Please design the nut that anchors a clamping stud in a machine table's T-slot. We need 20,000 a year.

Take the underside of the slot's lips as datum. Above it is a throat 14 mm wide, with the table face at least 12 mm up. Below it the slot is 23 to 25 mm wide and 9 to 11 mm high. The nut slides in from the slot's end, over fine chips, and must not turn or reach the table face.

The stud is M12 x 1.75, right hand, class 8.8, with a chamfered tip. It comes from above on the throat's centreline. Screwed in by hand, it must stop before it leaves the nut's underside.

The stud pulls 37 kN upward in use and 67 kN on proof, and it must break before the thread strips. Sizes must gauge to DIN 508. Expect coolant and bare hands.

DIN 508 fixes the T shape, so I mill it from 22 x 16 mm bright bar. The 13.6 mm neck leaves 0.2 mm each side in the throat and runs the full length to stop rotation. The 7.8 mm head clears the lowest slot by 1.2 mm, and its 2 mm chamfers pass over chips in the corners.

On proof, bending across the hole gives about 425 N/mm² before notch effects. C45 bar as drawn could yield at the notches, so the nut is quenched and tempered to about 30 HRC.

The thread runs 13.5 mm down from the top. After the countersink about 12.2 mm is full, enough to outlast the stud. Below it the 10.2 mm core hole continues through the last 2.5 mm: chips fall out, but the stud jams on the unfinished turns. R0.2 at the shoulder roots avoids a sharp notch. Outer edges are rounded for bare hands, and oil holds off rust until coolant washes it away.

CAD program (FreeCAD, mm):

```python
"""T-slot nut.

Z points up from the nut's underside; the brief's datum, the underside of the
slot's lips, is at z = HEAD_H. The slot runs along X.
"""

import math

import FreeCAD as App
import Part
from FreeCAD import Vector

SLOT = 14
NECK_W = SLOT - 0.4  # DIN 508 a, slot -0.3/-0.5
BAR_W = 22  # bright bar, h11
HEAD_W = BAR_W - 0.1  # DIN 508 e, 22 0/-0.5: the bar's sides as they come
LENGTH = 21.8  # DIN 508 e, 22 0/-0.5: as sawn
HEIGHT = 16  # DIN 508 h: the height of the bright bar, h11
HEAD_H = 7.8  # DIN 508 k, 0/-0.5
CHAMFER = 2  # both lower edges, 45 degrees
ROOT_R = 0.2  # within the side play, so that square lips seat on the shoulders
EDGE_R = 0.3  # long outer edges, broken and tumbled
END_R = 0.2  # edges of the sawn ends, as tumbled
THREAD_D = 12
CORE_D = 10.2
THREAD_L = 13.5  # full thread; the unfinished turns below it stop the stud short of the slot's floor
SINK_D = 12.8  # stops short of the edges of the neck, so that no feather edge is left
EXIT_SINK_D = 11  # deburrs the core hole and leaves the stop whole
SINK_ANGLE = 90

half_section = [
    (HEAD_W / 2 - CHAMFER, 0),
    (HEAD_W / 2, CHAMFER),
    (HEAD_W / 2, HEAD_H),
    (NECK_W / 2, HEAD_H),
    (NECK_W / 2, HEIGHT),
]
outline = half_section + [(-y, z) for y, z in reversed(half_section)]
points = [Vector(-LENGTH / 2, y, z) for y, z in outline]
section = Part.Face(Part.makePolygon(points + points[:1]))
nut = section.extrude(Vector(LENGTH, 0, 0))


def is_shoulder(edge):
    """True for the long edges where the neck meets the head."""
    c = edge.CenterOfMass
    return abs(abs(c.y) - NECK_W / 2) < 0.01 and abs(c.z - HEAD_H) < 0.01


long_edges = [e for e in nut.Edges if e.BoundBox.XLength > LENGTH / 2]
nut = nut.makeFillet(EDGE_R, [e for e in long_edges if not is_shoulder(e)])
long_edges = [e for e in nut.Edges if e.BoundBox.XLength > LENGTH / 2]
nut = nut.makeFillet(ROOT_R, [e for e in long_edges if is_shoulder(e)])
nut = nut.makeFillet(END_R, [e for e in nut.Edges if abs(e.CenterOfMass.x) > LENGTH / 2 - 0.001])

sink_slope = math.tan(math.radians(SINK_ANGLE / 2))
top = Vector(0, 0, HEIGHT)
down = Vector(0, 0, -1)
nut = nut.cut(Part.makeCylinder(THREAD_D / 2, THREAD_L, top, down))
nut = nut.cut(Part.makeCone(SINK_D / 2, 0, SINK_D / 2 / sink_slope, top, down))
nut = nut.cut(Part.makeCylinder(CORE_D / 2, HEIGHT))  # the core hole runs through
nut = nut.cut(Part.makeCone(EXIT_SINK_D / 2, 0, EXIT_SINK_D / 2 / sink_slope))

result = nut
Part.show(result)
```
